Two gear pins in a servo turn in plain bearings of this kind, one at each end, which makes 6,000 a year. Each bearing is fixed in an aluminium seat 3.2 mm across and at least 1.8 deep, and takes a ground steel journal of 1.99 mm, which reaches 1.6 or 1.7 into the seat, tapered over the last 0.3, and has a 0.15 fillet at its shoulder; that shoulder, 2.75 or 3.6 across, stands 0.4 mm off the seat's face and needs a thrust face with 0.1 of play. The faster pin turns at 3,920 rpm, and the heavier loaded one presses with about 170 N at rare stalls, in grease.

Phosphor bronze runs well on hardened steel in grease, and a part this small is turned complete from bar. The bore is 2 mm, which gives the journal 0.01 of play. The outside is 3.225, so it presses into the 3.2 seat. Pressing closes the bore a little, so it is sized again afterwards.

The body is 1.7 long and stays inside the 1.8 mm seat. The journal's full diameter bears on only 1.6 − 0.3 = 1.3 mm of it, so at stall it sees about 170 / (2 × 1.3) = 65 MPa, still far below the 250 MPa or so at which drawn phosphor bronze yields. At full speed the journal slides at only 0.4 m/s.

A flange 0.3 thick and 4.4 across keeps the steel shoulder off the aluminium and leaves the 0.1 of play. The bore opens by 0.17 in radius at the flange, more than the journal's 0.15 fillet; with a sharp edge there, the fillet would ride on the bore when the pin moves against the flange. A slim taper leads the outside into its seat.

The part in build123d (millimetres):

```python
"""Small bush."""

import math
from collections import namedtuple
from build123d import *

LEAD_IN = 0.3  # length of the lead-ins on the bore and the outside
TAPER = LEAD_IN * math.tan(math.radians(30))  # bushes and gear pins have their lead-in at 30 degrees
Bush = namedtuple("Bush", "bore seat press length flange_d")
BUSH_PRESS = 0.025  # the middle of s7, in H7 seats
SMALL_BUSH = Bush(2, 3.2, BUSH_PRESS, 1.7, 4.4)
BUSH_FLANGE = 0.3
UP = (Align.CENTER, Align.CENTER, Align.MIN)
DOWN = (Align.CENTER, Align.CENTER, Align.MAX)


def plain_hole(d, depth):
    Cylinder(d / 2, depth, align=DOWN, mode=Mode.SUBTRACT)


def seat(d, depth, lead_in=LEAD_IN, widening=None):
    plain_hole(d, depth)
    Cone(d / 2, d / 2 + (widening or lead_in), lead_in, align=DOWN, mode=Mode.SUBTRACT)


def on_top(z, points=((0, 0),)):
    return Locations(*[Location((x, y, z)) for x, y in points])


def round_edges(part, z, d):
    return [edge for edge in part.edges().filter_by(GeomType.CIRCLE) if abs(edge.arc_center.Z - z) < 1e-4 and abs(edge.radius - d / 2) < 1e-4]


def taper(part, z, d):
    """The slim lead-in on the end of a diameter."""
    end = next(face for face in part.faces().filter_by(Plane.XY) if abs(face.center().Z - z) < 1e-4)
    chamfer(round_edges(part, z, d), TAPER, LEAD_IN, reference=end)


bush = SMALL_BUSH

with BuildPart() as part:
    Cylinder(bush.flange_d / 2, BUSH_FLANGE, align=UP)
    Cylinder((bush.seat + bush.press) / 2, bush.length, align=DOWN)
    taper(part, -bush.length, bush.seat + bush.press)
    with on_top(BUSH_FLANGE):
        seat(bush.bore, bush.length + BUSH_FLANGE, LEAD_IN, TAPER)

result = part.part
```
